- Keeps the two cheek plates of a hand winch apart and parallel.
- Inner faces of the cheeks: 147.2 mm apart, the same as the drum axle between its shoulders.
- An M8 bolt runs through each spacer and clamps it, with up to 16 kN.
- Nearest moving part: a gear of 92 mm tip radius, whose axis is 113 mm from the bolt's.
- Three per winch, 900 a year.
- Dry indoor air; painted faces would settle under the bolt.

A piece of thick steel tube, sawn to 147.2 mm, is all this needs. If the three differ in length the cheeks tilt and the shafts bind in their bushes, so all are cut against one stop and only tumbled to take off the burrs.

The tube is S235, 19 mm outside with a 9 mm bore. That leaves the bolt about half a millimetre all round, and 221 mm² of metal under the clamping force: 16 kN gives 72 MPa, well below yield. It passes the gear's teeth with 11 mm to spare. It is zinc plated, since paint would creep under the bolt and let it go loose.

CAD program (CadQuery, mm):

```python
"""Winch spacer."""

import cadquery as cq

MEDIUM = 4.76
REAR_PLATE_Z = -60
FRONT_PLATE_Z = -212


def ring(d, bore, length):
    return cq.Workplane("XY").circle(d / 2).circle(bore / 2).extrude(length)


INSIDE_Z = REAR_PLATE_Z - MEDIUM
WINCH_SPACER = (19.05, 9.05, INSIDE_Z - FRONT_PLATE_Z)

result = ring(*WINCH_SPACER)
```
